- Keeps a beach robot's battery upright at the corner of its equipment deck, and lets the crew swap it by hand.
- Battery: 22 x 43 x 135 mm, 280 g, leads at the top.
- Deck: top 194 mm above the sand, 6 mm thick, with a straight front edge. Its left end is 83 mm from the robot's centreline.
- Fixing points: two 3.2 mm holes, 7 mm behind the front edge, 69.75 and 54.25 mm left of the centreline.
- A circuit board takes the deck from 46 mm left of the centreline rightwards, and a motor stands before the deck's middle. The battery must hang in front of the edge, at the left corner.
- Carried by hand and set down hard: allow 5 g.
- One needed a year.

With the board and a motor towards the middle, the pocket hangs before the deck's edge, centred 88 mm left. A tab reaches back over the deck to both M3 screws. At 5 g the battery pulls with 0.28 x 9.81 x 5 = 14 N. The tab is 7 mm thick, and its layers lie along the bending stress.

The inside is 23.2 x 44.2 mm, 0.6 mm of play on each side, so the battery drops in by its own weight. Walls and floor are 2.4 mm. The pocket is 93 mm high and leaves 44 mm of battery standing out to grip.

The floor is 72 mm below the deck's top, so about half of the battery hangs below it.

One PLA print does it, made upright on the floor with support under the tab. With a closed floor the crew would have to tip out water and sand. That isn't enough: salt water left round the foot of a lithium battery can short it and start a fire. So the floor has a 6 mm drain in each corner, centred 2 mm from both inner walls. At 3 mm it would only touch the walls, and a battery in the middle would leave a slit of just 0.6 mm. At 2 mm it bites 1 mm into both walls, and it runs 5.6 mm up them from the floor, so the slit is 1.6 mm. A square-edged battery pushed into one corner shuts that drain, but it then stands 1.2 mm off the two opposite walls, and the water there runs out through the other three. The walls keep 1.4 mm there. Sand that stays behind is rinsed out through the drains with the battery out.

CAD program (OpenSCAD, mm):

```openscad
// Battery pocket. Hangs from the deck's front edge by its tab.
//
// The origin is the middle of the pocket's underside: 88 left of the robot's centreline, 24.5 before the deck's edge and 72 below the deck's top.
// x points to the right, y back over the deck, z up.

$fn = 96;
eps = 0.01;

CLEAR_3 = 3.4;  // clearance hole
BEAM_LEN = 2000;
BEAM_START = 15;
SPAN = BEAM_LEN + 2 * BEAM_START;
DECK_Z = 194;
DECK_D = 93;
GRID_X = 15.5;
GRID_Y = 25;
GRID_COLUMNS = 10;
GRID_ROWS = 4;
GRID_FIRST = 11;
DECK_EDGE = SPAN - DECK_D;
COLUMNS = [for (k = [0 : GRID_COLUMNS - 1]) (k - (GRID_COLUMNS - 1) / 2) * GRID_X];
FAR_ROWS = [for (k = [0 : GRID_ROWS - 1]) SPAN - GRID_FIRST - k * GRID_Y];
BATTERY = [22, 43, 135];
POCKET_X = -88;
POCKET_WALL = 2.4;
POCKET_PLAY = 0.6;
POCKET_BOTTOM = 122;
POCKET_TAB_T = 7;
POCKET_TAB = 14;
POCKET_H = 93;
DRAIN_D = 6;   // across
DRAIN_IN = 2;  // centre from both inner walls
DRAIN_H = 8;   // height from the underside
POCKET_W = BATTERY[0] + 2 * (POCKET_WALL + POCKET_PLAY);
POCKET_D = BATTERY[1] + 2 * (POCKET_WALL + POCKET_PLAY);
POCKET_Y = DECK_EDGE - POCKET_D / 2;
POCKET_HOLES = [for (k = [0, 1]) [COLUMNS[k], FAR_ROWS[3]]];

deck = DECK_Z - POCKET_BOTTOM;

module upright_box(w, d, h) {
    translate([-w / 2, -d / 2, 0]) cube([w, d, h]);
}

module tab() {
    root = POCKET_D / 2;
    tip = root + POCKET_TAB;
    inner = POCKET_HOLES[1][0] - POCKET_X + 5;
    lap = root - POCKET_WALL / 2;  // runs into the pocket's wall
    linear_extrude(POCKET_TAB_T)
        difference() {
            polygon([
                [-POCKET_W / 2, root],
                [-POCKET_W / 2, lap],
                [POCKET_W / 2, lap],
                [POCKET_W / 2, root],
                [inner, root],
                [inner, tip],
                [POCKET_TAB - POCKET_W / 2, tip]
            ]);
            for (p = POCKET_HOLES)
                translate([p[0] - POCKET_X, p[1] - POCKET_Y]) circle(d = CLEAR_3);
        }
}

difference() {
    union() {
        upright_box(POCKET_W, POCKET_D, POCKET_H);
        translate([0, 0, deck]) tab();
    }
    translate([0, 0, POCKET_WALL])
        upright_box(POCKET_W - 2 * POCKET_WALL, POCKET_D - 2 * POCKET_WALL, POCKET_H);
    // Corner drains bite into the walls, to open wider beside the battery; it can't cover all four
    for (sx = [-1, 1], sy = [-1, 1])
        translate([
            sx * (POCKET_W / 2 - POCKET_WALL - DRAIN_IN),
            sy * (POCKET_D / 2 - POCKET_WALL - DRAIN_IN),
            -eps
        ])
            cylinder(d = DRAIN_D, h = DRAIN_H + eps);
}
```
